Job: a lug that couples one thrust pipe to the next. Twenty-four a year.

Zero is the face where two pipes meet; the lug stands there and points forward, 240 mm from the pipe's axis.

- It enters an eye of 62 x 62 mm with 8 mm corners, in a plate reaching from 0 to 30 mm. Round the eye the plate's rear face is sunk by 3 mm, to clear the lug's weld.
- Behind that plate a 15 mm gate drops in, between 30.5 and 45.5 mm. It grips from both sides, and its jaws stand 40 mm apart.
- Free depth beyond the meeting face: 67 mm.

Thrust goes through the pipe faces, never through the gate. Pull is 232 kN, and play may put all of it on this lug. Torque adds 52 kN sideways. Pipes are coupled by hand-guided hoisting, in mud.

Square bar is nearly the finished shape, so the lug is sawn from S355, 60 x 60 x 65 mm, and its long edges are rounded to 8 mm. That leaves 1 mm all round in the eye.

The front end has a 5 mm chamfer, which finds the eye. The rear one is 10 mm; the weld fills it, and is ground flush with the flanks to pass into the eye.

A groove 12 mm deep in each of two flanks takes the gate. It runs from 28 to 47 mm, wider than the gate on both sides, so the gate touches only when the string is pulled.

The neck between the grooves is 36 x 60 mm: 232 kN give 107 MPa. The gate's jaws overlap each flank by 10 mm, which gives about 200 MPa of bearing pressure. The 18 mm left in front of the groove shear at 232,000 / (2 × 18 × 60) = 107 MPa. The 52 kN act in the eye, behind the grooves, and give 14 MPa of shear in the full section.

The weld sets the size of the rear chamfer. Filling one of 5 mm, like the front one, gives only about 1050 mm²: 232 kN put 220 MPa on it, and the 52 kN, acting 16.5 mm up the lug, raise that to about 270 MPa, where such a weld is good for about 240. Filling 10 mm gives about 1950 mm²: the pull puts 119 MPa on it, and with the side load it carries about 150 MPa.

CAD program (CadQuery, mm):

```python
"""Narrow coupling bar."""

import cadquery as cq

SIDES = (1, -1)  # right, left
COUPLINGS = [(60, 72), (60, 60)]  # the upper and the lower bar enter the eyes ahead of them, one way round only, and pass the head's torque
COUPLING_R = 8
COUPLING_OUT = 65
COUPLING_LEAD = 5
COUPLING_WELD = 10  # the rear chamfer, filled by the weld and ground flush
GROOVE_Z, GROOVE_DEPTH = (28, 47), 12  # behind each rear plate one gate drops into these grooves of both bars, and only pulls

size = COUPLINGS[1]

bar = (
    cq.Workplane("XY")
    .box(*size, COUPLING_OUT, centered=(True, True, False))
    .edges("|Z")
    .fillet(COUPLING_R)
    .faces(">Z")
    .chamfer(COUPLING_LEAD)
)

grooves = (
    cq.Workplane("YZ")
    .pushPoints([(side * size[1] / 2, sum(GROOVE_Z) / 2) for side in SIDES])
    .rect(2 * GROOVE_DEPTH, GROOVE_Z[1] - GROOVE_Z[0])
    .extrude(size[0], both=True)
)
bar = bar.cut(grooves)

# the rear chamfer is larger than the corners' radius, so each side is cut by a plane
for plane, width in (("XZ", size[0]), ("YZ", size[1])):
    rear = width / 2 - COUPLING_WELD
    front = rear + COUPLING_OUT
    wedge = (
        cq.Workplane(plane)
        .polyline([(-rear, 0), (rear, 0), (front, COUPLING_OUT), (-front, COUPLING_OUT)])
        .close()
        .extrude(max(size), both=True)
    )
    bar = bar.intersect(wedge)

result = bar
```
